Under the polyethylene tank of a spraying drone, one fitting feeds two pumps and lets the tank be drained and its strainer cleaned. Zero is where the tank's upright axis crosses the pumps' common level axis: the tank's spout, 30 mm across, ends 9 mm above it, with the tank's floor at 19 mm; each pump brings an inlet pipe 15.7 mm across that starts 24.5 mm to its side, with an M24 × 1.5 union nut and a 15.5 × 2 mm O-ring; and the strainer, 20 mm across with a 26 mm flange, must come out downward past an M30 × 1.5 drain plug. Each pump draws up to 8 L/min of pesticide or fertiliser, and the yearly number is 20,000.

The joint to the tank decides the material: HDPE welds to HDPE, so the fitting is spun onto the spout and needs no seal there. An 8 mm deep socket takes the spout, with a wall of nearly 3 mm round it.

Below the spout a ledge with a 20 mm hole stops the strainer's flange. The chamber under it is nearly 28 mm wide and the drain thread wider still, so the strainer comes out downward when the plug is removed. It has to be pulled: its rubber neck, 20.4 mm across, is pressed into the ledge's hole and holds it there.

Two ports point left and right. Their bore is about 11 mm, where 8 L/min flows at roughly 1.4 m/s. It widens to about 16 mm for the pump's pipe. Each port ends square at 36 mm, where the union nut crushes the O-ring against port and pipe.

The body is injection-moulded, with a slide for each port. The three threads are cut on a lathe afterwards, which keeps unscrewing cores out of the tool.

The model, in FreeCAD:

```python
"""Sump. Spin-welded onto the tank's spout: a port for each pump, and a drain through which the strainer comes out."""

import FreeCAD as App
import Part
from FreeCAD import Vector

SPOUT_D = 30
SPOUT_Z = 305
PUMP_Z = 296
PORT_D = 24
BOTH = (1, -1)

X = Vector(1, 0, 0)
Y = Vector(0, 1, 0)
Z = Vector(0, 0, 1)


def turned(corners, axis=Z):
    """A half section (r, z) revolved about axis, with z measured along it."""
    points = [Y * r + axis * z for r, z in corners]
    face = Part.Face(Part.makePolygon(points + points[:1]))
    return face.revolve(Vector(0, 0, 0), axis, 360)


PORT_THREAD = 24
PORT_END = 36
SUMP_LOW = -13
DRAIN_TOP = -5.6


def sump_ports():
    return [turned([(0, 10), (5.4, 10), (5.6, 24), (7.95, 24), (8.1, PORT_END), (0, PORT_END)], X * s) for s in BOTH]


cast = False

ledge, r = SPOUT_Z - PUMP_Z, SPOUT_D / 2
threaded = [(r - 0.8, SUMP_LOW + 2)] if cast else [(r, SUMP_LOW + 2), (r, DRAIN_TOP), (r - 0.88, DRAIN_TOP)]

sump = turned([(0, SUMP_LOW), (17.8, SUMP_LOW), (18, 0), (17.8, 17), (0, 17)])
sump = sump.multiFuse([turned([(0, 10), (9, 10), (9, 20), (PORT_D / 2, PORT_THREAD), (PORT_D / 2, PORT_END), (0, PORT_END)], X * s) for s in BOTH]).removeSplitter()
bore = turned([(0, SUMP_LOW), (r + 0.2, SUMP_LOW), (r + 0.1, SUMP_LOW + 2), *threaded, (r - 1.05, ledge - 1.5), (10, ledge - 1.5), (10, ledge), (r, ledge), (r + 0.1, 17), (0, 17)])
for tool in [bore, *sump_ports()]:
    sump = sump.cut(tool)

result = sump.removeSplitter()
Part.show(result)
```
